- Burns about 5.5 kW of propane, already mixed with air, under half of a grill's cooking surface.
- Datum: the front wall's inner face, on the axis of the supply.
- Supply: a 22 mm tube running straight back along that axis.
- Room: 147 mm either side; rear wall at 311 mm.
- Lighting: a spark box 57 to 84 mm back, its near face 96 mm to one side. Flame must travel from there to every port.
- Heat should cover the area, not one line.
- A foot and a heat shield are fitted at the rear, on the axis.
- About 450 °C, with grease from above and damp in winter.
- 20,000 a year.

A straight tube would heat one line and has too little length for the ports. I bend 28 x 1 mm stainless 304 tube into a U, with arms 156 mm apart and the supply entering the middle of the bend.

- The 78 mm bend radius is 2.8 tube diameters. The rear face comes 274 mm back, leaving room for a foot.
- The open ends are pressed flat over 10 mm, which closes them without caps.
- There are 108 drilled ports of 2.4 mm: 489 mm², or 11 W/mm². Two rows lean 50° to either side, at about 9 mm pitch so that flame can pass along.
- The rows start 67 mm back, beside the spark box. There, four ports across each arm carry the flame from one row to the other.
- At the supply joint, where an inward row would cut into the weld, a single row fires nearly upward.

The part in CadQuery (millimetres):

```python
"""Burner tube. The origin is on the supply's axis, 145 mm behind the front wall's inner face; y runs to the rear, z up."""

from math import cos, pi, radians, sin
import cadquery as cq

SIDES = (-1, 1)
BURNER_D = 28
BURNER_WALL = 1
BURNER_R = 78
BURNER_FRONT = -128
BURNER_REAR = 115
BURNER_FLAT = 10
PORT_D = 2.4
PORT_PITCH = 9
PORT_LEAN = 50
PORT_START = -78
MIXER_D = 22


def burner_path(front=BURNER_FRONT):
    centre = BURNER_REAR - BURNER_R
    return (
        cq.Workplane("XY")
        .moveTo(-BURNER_R, front)
        .lineTo(-BURNER_R, centre)
        .threePointArc((0, BURNER_REAR), (BURNER_R, centre))
        .lineTo(BURNER_R, front)
        .wire()
        .val()
    )


def burner_ports():
    """Mouth and direction of each port: a row on each flank, and one across each arm to carry the flame over.
    Between the mixing tube and the shield's leg a single row fires upward."""
    path, ports = burner_path(PORT_START), []
    count = round(path.Length() / PORT_PITCH)
    for k in range(count + 1):
        at, outward = path.positionAt(k / count), cq.Vector(0, 0, 1).cross(path.tangentAt(k / count))
        leans = (-PORT_LEAN, -PORT_LEAN / 3, PORT_LEAN / 3, PORT_LEAN) if k in (0, count) else (-PORT_LEAN, PORT_LEAN)
        for lean in leans if abs(at.x) > MIXER_D else (PORT_LEAN / 3,):
            way = outward * sin(radians(lean)) + cq.Vector(0, 0, cos(radians(lean)))
            ports.append((at + way * (BURNER_D / 2), way * -1, PORT_D, 3))
    return ports


flat_w, round_y = pi * (BURNER_D - BURNER_WALL) / 2 + BURNER_WALL, BURNER_FRONT + BURNER_FLAT + 1.2 * BURNER_D


def end_loft(wall):
    """The transition from the flat to the round, drawn in by wall."""
    flat_y = BURNER_FRONT + BURNER_FLAT
    return (
        cq.Workplane("XZ", origin=(0, flat_y, 0))
        .slot2D(flat_w - 2 * wall, 2 * BURNER_WALL - 2 * wall)
        .workplane(offset=flat_y - round_y)
        .slot2D(BURNER_D + 0.02 - 2 * wall, BURNER_D - 2 * wall)
        .loft()
    )


# pressed shut
flat = cq.Workplane("XZ", origin=(0, BURNER_FRONT, 0)).slot2D(flat_w, 2 * BURNER_WALL).extrude(-BURNER_FLAT)
end = end_loft(0).cut(end_loft(BURNER_WALL - 0.02)).union(flat)

ports = [cq.Solid.makeCylinder(d / 2, depth + 1, at - way, way) for at, way, d, depth in burner_ports()]
mixer_hole = (
    cq.Workplane("XZ", origin=(0, BURNER_REAR - BURNER_D / 2 - 2, 0))
    .circle((MIXER_D + 0.25) / 2)
    .extrude(-BURNER_D / 2)
)

tube = (
    cq.Workplane("XZ", origin=(-BURNER_R, round_y, 0))
    .circle(BURNER_D / 2)
    .circle(BURNER_D / 2 - BURNER_WALL)
    .sweep(burner_path(round_y))
    .cut(cq.Workplane(obj=cq.Compound.makeCompound(ports)))
    .cut(mixer_hole)
)
for s in SIDES:
    tube = tube.union(end.translate((s * BURNER_R, 0, 0)))

result = tube
```
